Two of these on each robot, 1,200 a year, close an oil-filled reducer whose axis lies level, and carry its motor outside, in wash water. From the joint with the reducer's flange, 315 mm across, a spigot of 270 mm rises 4 mm with an O-ring in its top, 257 to 263 mm across; the motor's flange, 125 mm square, must stand 30 mm out, with a 110 mm spigot 5 mm long, four M8 on 145 mm and an O-ring 119 mm across. Sixteen M12 screws on 290 mm pass through cover and flange into the frame and hold the reducer against 7,000 Nm; the oil needs M12 plugs at top, bottom and about 40 mm above the axis.

The motor's pinion must run true to the reducer, so both pilots, 270 and 110 mm, are bored from the joint side in one clamping. The 110 mm bore runs right through to the motor's face.

Ductile iron is right because the cover lies under the reducer's screws. Each of the sixteen has to hold 7,000 / 0.145 / 16 = 3 kN by friction, and the cover must not settle under their clamp. Counterbores 10 mm deep leave 12 mm of iron under each head.

The plate is 22 mm thick at the rim, which reaches 324 mm. A boss about 172 mm across carries the motor at 30 mm. Over the oil the wall is 15 mm. That gives the plugs 13 mm of thread, and lets the motor's M8 holes end blind in the boss, so no oil creeps out along them. The plugs sit 115 mm from the axis, inside the O-ring.

CAD program (FreeCAD, mm):

```python
"""Gear cover."""

import math
import FreeCAD as App
import Part
from FreeCAD import Vector

STOCK = 4
LEAD_IN = 0.8
PITCH = {8: 1.25}
TAP_DRILL = {8: 6.8}
CLEAR = {12: 13.5}
COVER_D, COVER_T, COVER_BOSS = 324, 22, 30
OIL_PLUG_R, OIL_PLUG_ANGLES = 115, (90, 160, 270)

ARM_GEAR_PCD, ARM_GEAR_SPIGOT_D = 290, 270
GEAR_SPIGOT_H = 4
GEAR_BOLTS = 16
MAIN_MOTOR_SPIGOT_D, MAIN_MOTOR_PCD = 110, 145
Z = Vector(0, 0, 1)


def polar(r, angle, z):
    a = math.radians(angle)
    return Vector(r * math.cos(a), r * math.sin(a), z)


def ring(z, pcd, count):
    """Points of a bolt circle, which straddles the x axis."""
    return [polar(pcd / 2, (180 + 360 * k) / count, z) for k in range(count)]


def outline(corners):
    """A closed wire through (radius, height, rounding) corners, in the YZ plane."""
    points = [Vector(0, r, z) for r, z, _ in corners]
    bends = []
    for k, (_, _, radius) in enumerate(corners):
        here = points[k]
        if not radius:
            bends.append([here])
            continue
        back = (points[k - 1] - here).normalize()
        on = (points[(k + 1) % len(points)] - here).normalize()
        half = back.getAngle(on) / 2
        inward = (back + on).normalize()
        reach = radius / math.tan(half)
        middle = here + inward * (radius / math.sin(half) - radius)
        bends.append([here + back * reach, middle, here + on * reach])
    edges = []
    for a, b in zip(bends, bends[1:] + bends[:1]):
        if len(a) > 1:
            edges.append(Part.Arc(*a).toShape())
        edges.append(Part.LineSegment(a[-1], b[0]).toShape())
    return Part.Wire(edges)


def turned(profile):
    """A solid of revolution from (radius, height) points; a third number rounds that corner."""
    section = Part.Face(outline([(*p, 0)[:3] for p in profile]))
    return section.revolve(Vector(0, 0, 0), Z, 360)


def gear_cover_body():
    rim, top = COVER_D / 2, COVER_BOSS + STOCK
    return turned([(49, 7), (118, 7, 4), (122, -STOCK), (rim, -STOCK), (rim - 1, COVER_T, 3), (88, COVER_T, 4), (85, top), (50, top)])


COVER_SINK = 10
cover = gear_cover_body()

# joint face
side = COVER_D + 6
cover = cover.cut(Part.makeBox(side, side, STOCK + 1, Vector(-side / 2, -side / 2, -STOCK - 1)))

# motor face
cover = cover.cut(Part.makeCylinder(90, STOCK + 1, Vector(0, 0, COVER_BOSS)))

# reducer pilot
r = ARM_GEAR_SPIGOT_D / 2
cover = cover.cut(turned([(0, 0), (r + LEAD_IN, 0), (r, LEAD_IN), (r, GEAR_SPIGOT_H), (0, GEAR_SPIGOT_H)]))

# motor pilot, with a lead-in at both ends
r = MAIN_MOTOR_SPIGOT_D / 2
cover = cover.cut(turned([
    (0, 7), (r + LEAD_IN, 7), (r, 7 + LEAD_IN),
    (r, COVER_BOSS - LEAD_IN), (r + LEAD_IN, COVER_BOSS), (0, COVER_BOSS),
]))

# bolt holes
cover = cover.cut([Part.makeCylinder(CLEAR[12] / 2, COVER_T, p) for p in ring(0, ARM_GEAR_PCD, GEAR_BOLTS)])

# counterbores
cover = cover.cut([Part.makeCylinder(11, COVER_SINK, p) for p in ring(COVER_T - COVER_SINK, ARM_GEAR_PCD, GEAR_BOLTS)])

# motor threads
core, depth = TAP_DRILL[8] / 2, 13
end = depth + 3 * PITCH[8]
thread = turned([
    (0, 0), (4, 0), (4, -depth), (core, -depth), (core, -end),
    (0, -end - core * math.tan(math.radians(31))),
])
cover = cover.cut([thread.translated(p) for p in ring(COVER_BOSS, MAIN_MOTOR_PCD, 4)])

# oil plug faces
cover = cover.cut([Part.makeCylinder(11, 2, polar(OIL_PLUG_R, a, COVER_T - 2)) for a in OIL_PLUG_ANGLES])

# oil plug threads
cover = cover.cut([Part.makeCylinder(6, COVER_T, polar(OIL_PLUG_R, a, 0)) for a in OIL_PLUG_ANGLES])

result = cover.removeSplitter()
Part.show(result)
```
